Under each of the four motors in a toy quadcopter there is a small gap to fill. The motor is a 7 mm can standing upright in a socket, with a lid above it. The socket's floor lies 1.3 mm below the can. Four ledges round the floor leave a space 4.7 mm across; they stop the can after it has sunk by 0.2 mm.

The part must keep the can up against its lid, whatever the can's length tolerance. The propeller reverses for inverted flight and then pushes the can down with 0.23 N. The motor's leads come out at this end and mustn't be chafed. Needed: 200,000 a year.

Taking up tolerance while pushing gently is a job for foam. The pad is a disc of 4.5 mm, which drops between the ledges with 0.1 mm to spare all round, die cut from 2 mm sheet.

In the 1.3 mm gap it is squeezed by 0.7 mm, or 35%, so a slightly short can is still pressed against the lid. To hold against the reversed thrust alone, the foam must give more than 0.23 N on 15.9 mm², about 15 kPa, and must still do so under the shortest can, where the squeeze is least: a can 0.2 mm short leaves 0.5 mm, or 25%. The grade is chosen by its pressure there, not at 35%. Hard pushes go to the ledges, and the soft face spares the leads.

CAD program (CadQuery, mm):

```python
"""Motor pad."""

import cadquery as cq

MOTOR_PAD_D = 4.5
MOTOR_PAD_T = 2

result = cq.Workplane("XY").circle(MOTOR_PAD_D / 2).extrude(MOTOR_PAD_T)
```
